A drone's battery box rests on two 16 mm carbon tubes, and eight clips keep it from lifting off in a rough landing. Seen along the tube and measured from its axis, a saddle of the box 15 mm wide comes down on top of the tube, and two bosses end 12 mm above the axis, with M3 threads 14.5 mm to either side, reached from below. The box with its packs weighs 8 kg and may pull away at 3 g, about 30 N a clip; cargo hangs beneath, so nothing may reach lower than 17 mm under the axis. It lives outdoors, and 800 are needed each year.

At 30 N the load is small, so making 800 cheaply matters more than strength. The clip is a flat profile, laser-cut from 6 mm 6061 plate, with only its two screw holes drilled afterwards.

Those holes set the thickness. They run edgewise through the ears, and a 3.4 mm hole in 6 mm plate leaves 1.3 mm on each side.

The profile is a U that fits the 16 mm tube, with 3.5 mm of metal below it, so it reaches 11.5 mm under the axis. Its straight sides stand 16 mm apart and let the 15 mm saddle in. The ears are 10 mm deep and end 12 mm above the axis, so the screws pull them hard against the bosses.

The model, in FreeCAD:

```python
"""Rack clip."""

import FreeCAD as App
import Part
from FreeCAD import Vector

CLEAR = {3: 3.4, 4: 4.5}  # clearance holes
TUBE_D = 16
CLIP_T = 6
CLIP_R = 11.5
CLIP_EAR = (18, 2, 12)
CLIP_SCREW = 14.5


def holes(points, d, depth):
    return [Part.makeCylinder(d / 2, depth, Vector(*p)) for p in points]


def side(y, z):
    return Vector(-CLIP_T / 2, y, z)  # y to the right, z up, offsets along x


def clip_outline():
    reach, seat, top = CLIP_EAR
    r = TUBE_D / 2
    outer = Part.Arc(side(-CLIP_R, 0), side(0, -CLIP_R), side(CLIP_R, 0)).toShape()
    right = Part.makePolygon([
        side(CLIP_R, 0),
        side(CLIP_R, seat),
        side(reach, seat),
        side(reach, top),
        side(r, top),
        side(r, 0),
    ])
    inner = Part.Arc(side(r, 0), side(0, -r), side(-r, 0)).toShape()
    left = Part.makePolygon([
        side(-r, 0),
        side(-r, top),
        side(-reach, top),
        side(-reach, seat),
        side(-CLIP_R, seat),
        side(-CLIP_R, 0),
    ])
    return Part.Face(Part.Wire([outer] + right.Edges + [inner] + left.Edges))


clip = clip_outline().extrude(Vector(CLIP_T, 0, 0))
clip = clip.cut(holes([(0, s * CLIP_SCREW, CLIP_EAR[1]) for s in (1, -1)], CLEAR[3], CLIP_EAR[2]))

result = clip
Part.show(result)
```
